Technicians join two sensing cables by hand, and this nut draws the socket end onto the plug. Datum: the rear face of the socket's collar, positive toward the plug.

- The collar is 10.7 mm across and 1.2 mm thick. Behind it is a neck of up to 9.14 mm, then a fixed ring with its front face at −2.0 mm. The nut must stay captive between them and turn freely; it goes on before the neck is closed.
- The plug has an M12 x 1 external thread. When home, its tip is at +3.5 mm, its thread is full from +4.7 mm, and its shoulder is at +11.6 mm. The plug's screw can slide back 0.6 mm.
- The contacts touch 4 mm before home. The threads must not meet earlier.
- Load: 314 N, pulling the cables apart.
- Passes a 25 mm hole. Damp, −10 to 70 °C.
- 10,000 a year.

Contacts first, threads second: that order sets the nut's travel. A lip 1 mm thick in the 2 mm gap behind the collar leaves 1.0 mm of slide. With the nut and the plug's screw both pushed back, the threads meet about 3.2 mm before home. Home, they overlap by 4.8 mm, 3.6 mm of it at full depth.

The lip's hole is 9.35 mm, which turns on the neck with 0.1 mm a side and cannot pass the collar. At 314 N the lip shears on π × 10.7 × 1 = 34 mm², about 9 MPa.

The nut is die-cast zinc, with bores and thread cut in one chucking so that they run true, then plated in black nickel. For the fingers it has 42 ribs on a 20 mm diameter; a hexagon of 18 mm over flats takes a thin spanner if a joint sticks, up to 5 mm thick, as the plug's shoulder is 5.3 mm from the ribs. The die parts at the step between the two, and each tapers away from it. A 12.3 mm mouth guides the plug into the thread.

The model, in FreeCAD:

```python
"""Coupling nut. Its rear face is at z = 0, and z points to the plug; home, the collar's rear face is at z = 1."""

import FreeCAD as App
import Part
from FreeCAD import Vector
from math import radians, tan

DRAFT = 0.6                                     # degrees
M12 = 12
GRIP_D, GRIP_AF = 20, 18
NUT_RIBS, NUT_RIB_DEPTH, NUT_RIBS_L, NUT_HEX_L, NUT_HEX_D = 42, 0.45, 7.3, 2.7, 19.8
NUT_MOUTH_D, NUT_MOUTH_L = 12.3, 0.5
NUT_LIP = 1
NUT_CORE = 11
NUT_THREAD_L = 7
LIP_BORE = 9.35
NUT_L = NUT_RIBS_L + NUT_HEX_L

ORIGIN, Z = Vector(0, 0, 0), Vector(0, 0, 1)


def turn(*corners):
    """Revolves an outline of (diameter, z) about z."""
    points = [Vector(d / 2, 0, z) for d, z in corners]
    outline = Part.makePolygon(points + points[:1])
    return Part.Face(outline).revolve(ORIGIN, Z, 360)


def slim(d, length):
    """A diameter after that length of draft; a negative length widens it."""
    return d - 2 * tan(radians(DRAFT)) * length


def flats(across, z, length):
    """A hexagon, drafted from the parting line at z."""
    base, top = across / 2, slim(across, length) / 2
    points = [Vector(-across, y, h) for y, h in ((-base, z), (base, z), (top, z + length), (-top, z + length))]
    # one pair of flats; three such slabs cross in the hexagon
    slab = Part.Face(Part.makePolygon(points + points[:1])).extrude(Vector(2 * across, 0, 0))
    return slab.common(slab.rotated(ORIGIN, Z, 60)).common(slab.rotated(ORIGIN, Z, 120))


def flute(depth, z, length):
    """One vee groove of a grip, drafted from the parting line at z."""
    root, lean = GRIP_D / 2 - depth, tan(radians(1.5 * DRAFT)) * abs(length)
    vees = [
        Part.makePolygon([Vector(r, 0, h), Vector(r + 0.8, -0.9, h), Vector(r + 0.8, 0.9, h), Vector(r, 0, h)])
        for r, h in ((root, z), (root - lean, z + length))
    ]
    return Part.makeLoft(vees, True)


nut = turn((0, NUT_RIBS_L), (NUT_HEX_D, NUT_RIBS_L), (slim(NUT_HEX_D, NUT_HEX_L), NUT_L - 0.8), (GRIP_AF - 0.3, NUT_L), (0, NUT_L))
nut = nut.common(flats(GRIP_AF, NUT_RIBS_L, NUT_HEX_L))
nut = nut.fuse(turn((0, 0), (GRIP_D - 1.4, 0), (slim(GRIP_D, NUT_RIBS_L), 0.5), (GRIP_D, NUT_RIBS_L), (0, NUT_RIBS_L)))
nut = nut.removeSplitter()

groove = flute(NUT_RIB_DEPTH, NUT_RIBS_L, -NUT_RIBS_L)
nut = nut.cut([groove.rotated(ORIGIN, Z, i * 360 / NUT_RIBS) for i in range(NUT_RIBS)])

nut = nut.cut(
    turn((0, 0), (LIP_BORE, 0), (LIP_BORE, NUT_LIP), (NUT_CORE, NUT_LIP), (NUT_CORE, NUT_L - NUT_THREAD_L),
         (M12, NUT_L - NUT_THREAD_L), (M12, NUT_L - NUT_MOUTH_L - (NUT_MOUTH_D - M12) / 2), (NUT_MOUTH_D, NUT_L - NUT_MOUTH_L),
         (NUT_MOUTH_D, NUT_L), (0, NUT_L))
)

result = nut.removeSplitter()
Part.show(result)
```
